This part closes the rear of a joint drive's motor and carries the rotor's rear bearing. Measure from the housing's rear face; "ahead" is into the motor.

- Housing: 106 outside, bore 94.1, four M3 threads on a 100 circle at 45 degrees. The rear cap, bored 85, shares these screws.
- Bearing: 27 outside, 4 wide, from 4.5 to 0.5 ahead. It must slide. A 15 N wave washer fills the 1 mm behind it.
- End windings, 62 to 89 across, end 3 ahead.
- A rotor hub 22.7 across passes through the middle. Its 33 mm rim starts 2 behind.
- Driver board: 84 across, front face 6.5 behind, two M2 screws on a 79 circle at 0 and 180 degrees. Live socket pins lie near its edge at 90 degrees.
- Motor leads pass at radius 32, at 180 degrees, in an insulating bush that is glued in and made for a 7 mm hole.

We need 1,500 a year.

The bearing must run true to the stator's bore, so I turn the shield from 6061 and cut the bearing seat and the 94.08 mm spigot in one chucking. That leaves 0.02 mm of play in the housing.

The plate is 4 mm thick and ends 0.5 mm short of the windings. A 32 mm boss gives the bearing a 2.5 mm wall. The seat is 27.02 mm, so the outer ring slides, and a 1 mm lip behind it backs the washer. The lip's 24 mm bore clears the turning hub.

A ledge 5 mm high carries the board's edge. Its 84.9 mm outside also centres the cap. One milled pass, 26 mm wide, opens the ledge and leaves 4 mm of air ahead of the board at the socket's pins. The leads get a 7 mm hole. Only 1.5 mm of flange lies between cap and housing, so the same four screws hold all three.

CAD program (CadQuery, mm):

```python
"""Medium end shield. The housing's rear face lies at z = -59.5, and +z points ahead, into the motor."""

import cadquery as cq

CLEAR = {2: 2.4, 2.5: 2.9, 3: 3.4, 4: 4.5, 5: 5.5, 6: 6.6, 8: 9}  # ISO 273, medium
LEAD_IN, FAR = 0.4, 500

D = 106  # housing
LENGTH = 74  # over the cap
MOTOR = (94, 60, 14, 4)  # stator outside, bore, stack, end windings
BOARD = 84
CAP_SCREW = 3

ROTOR_BEARING = (20, 23.4, 27, 4)  # bore, inner ring, outside, width
WAVE_GAP = 1
SLIDE = 0.02
EASY = 0.1
STATOR_BOND = 0.1  # a line of toughened epoxy, thick enough to follow the warm housing

SHIELD_BACK = LENGTH - 13
SHIELD_FRONT = SHIELD_BACK - 4
BODY = SHIELD_BACK - 1.5
REAR_BEARING = SHIELD_BACK - 1 - WAVE_GAP - ROTOR_BEARING[3]
BOARD_FRONT = SHIELD_BACK + 5
CAP_CIRCLE = (D + MOTOR[0]) / 2
BOARD_CIRCLE = BOARD - 5
LEAD_HOLE = 7
RELIEF = 26  # width of the gaps in the board's ledge
LEAD_CIRCLE = min(BOARD - 10.5 - LEAD_HOLE, MOTOR[1] + 4)


def make_end_shield():
    """The rear bearing slides in it, and a wave washer behind the outer ring loads both of the rotor's bearings."""
    race, rim, spigot = ROTOR_BEARING[2] + SLIDE, BOARD + 1 - EASY, MOTOR[0] + STATOR_BOND - SLIDE
    boss, lip = ROTOR_BEARING[2] + 5, ROTOR_BEARING[2] - 3

    # flange, spigot and bearing boss
    shield = (
        cq.Workplane("XY", origin=(0, 0, -SHIELD_BACK))
        .circle(D / 2)
        .extrude(SHIELD_BACK - BODY)
        .edges("%CIRCLE")
        .chamfer(LEAD_IN)
        .faces(">Z")
        .workplane()
        .circle(spigot / 2)
        .extrude(BODY - SHIELD_FRONT)
        .faces(">Z")
        .edges()
        .chamfer(LEAD_IN)
        .faces(">Z")
        .workplane()
        .circle(boss / 2)
        .extrude(SHIELD_FRONT - REAR_BEARING)
    )

    # bearing seat and the lip behind it
    shield = (
        shield.faces(">Z")
        .workplane()
        .cboreHole(lip, race, SHIELD_BACK - 1 - REAR_BEARING)
        .faces(">Z")
        .edges()
        .chamfer(LEAD_IN)
        .edges(cq.selectors.RadiusNthSelector(0))
        .chamfer(LEAD_IN)
    )

    # the board's ledge
    ledge = (
        cq.Workplane("XY", origin=(0, 0, -BOARD_FRONT))
        .circle(rim / 2)
        .circle((BOARD - 10) / 2)
        .extrude(BOARD_FRONT - SHIELD_BACK)
        .faces("<Z")
        .edges()
        .chamfer(LEAD_IN)
    )
    shield = shield.union(ledge)

    front = cq.Workplane("XY", origin=(0, 0, -REAR_BEARING))
    shield = shield.copyWorkplane(front).polarArray(CAP_CIRCLE / 2, 45, 360, 4).hole(CLEAR[CAP_SCREW])
    shield = shield.copyWorkplane(front).pushPoints([(-BOARD_CIRCLE / 2, 0), (BOARD_CIRCLE / 2, 0)]).hole(2)
    shield = shield.copyWorkplane(front).pushPoints([(-LEAD_CIRCLE / 2, 0)]).hole(LEAD_HOLE)  # the motor's leads

    # 4 of air between the ledge and the board, by the live pins of its socket
    relief = (
        cq.Workplane("XY", origin=(0, 0, -BOARD_FRONT))
        .rect(RELIEF, 2 * FAR)
        .extrude(BOARD_FRONT - SHIELD_BACK - 1)
    )
    return shield.cut(relief)


result = make_end_shield()
```
